A microscope head swings a few degrees about an upright eye, and this piece is the axle and keeper of that joint. Heights are from the eye's top face. The eye is 7 mm thick with an 8.03 mm bore and stands on a 1 mm bronze washer, on the floor of a 19 mm round well. The well's rim is 8.5 mm above the datum, and its floor is tapped M5. Two disc springs, 15 mm across with an 8.2 mm bore and 1.2 mm free height, lie on the eye; each gives 980 N when pressed to 0.9 mm. That force must not depend on how hard the M5 x 20 screw is tightened. The screw's head is 9.5 mm across and 2.75 mm high, and mustn't stand proud. The hanging head tilts the joint with about 1 N m. We build 3,000 a year.

If the screw pressed the springs directly, its torque would set the drag. So the journal goes right through the eye and the washer and seats on the well's floor, 8 mm below the datum. Its flange stops 1.8 mm above the eye, which presses each spring to 0.9 mm however tight the screw is.

The journal is 7.97 mm across, 0.06 mm smaller than the eye's bore. The flange, 18.8 mm across, fits the well with 0.2 mm to spare and covers the springs. Its recess has a floor at 4.2 mm, so the screw's head ends at 6.95 mm, just under the 7 mm top. A 5.2 mm bore clears the screw, which has 7.8 mm left for the thread below.

It is a plain turned piece in free-cutting steel 11SMnPb30, plated.

CAD program (FreeCAD, mm):

```python
"""Yaw cup."""

import FreeCAD as App
import Part
from FreeCAD import Vector

SHIM_T = 1  # bronze thrust washer under the eye
CUP_SPRING = (15, 0.8, 1.2)  # diameter, thickness and free height
EYE_T = 7
WELL_D = 19
CUP_H = 7
YAW_M, YAW_D, YAW_PRESS = 5, 8, 0.3  # the cup's journal is screwed down on the well's floor, and two cup springs press the eye with 980 N


def section(*rows):
    """Half the section of a round piece, from rows of (diameter, z)."""
    points = [Vector(d / 2, 0, z) for d, z in rows]
    return Part.Face(Part.makePolygon(points + points[:1]))


def step(d, start, end, ease=0.0, ease_end=0.0):
    """Rows for one diameter, with a chamfer at either end."""
    way = 1 if end > start else -1
    first = [(d - 2 * ease, start), (d, start + way * abs(ease))] if ease else [(d, start)]
    return first + ([(d, end - way * abs(ease_end)), (d - 2 * ease_end, end)] if ease_end else [(d, end)])


CUP_FLOOR, CUP_GAP, CUP_FOOT = 4.2, 2 * (CUP_SPRING[2] - YAW_PRESS), -EYE_T - SHIM_T

result = section(
    *step(YAW_D - 0.03, CUP_FOOT, CUP_GAP, 0.2),
    *step(WELL_D - 0.2, CUP_GAP, CUP_H, 0.3, 0.3),
    (WELL_D - 3, CUP_H),
    *step(11.5, CUP_H - 1.5, CUP_FLOOR),
    *step(YAW_M + 0.2, CUP_FLOOR, CUP_FOOT),
).revolve(Vector(0, 0, 0), Vector(0, 0, 1), 360)
Part.show(result)
```
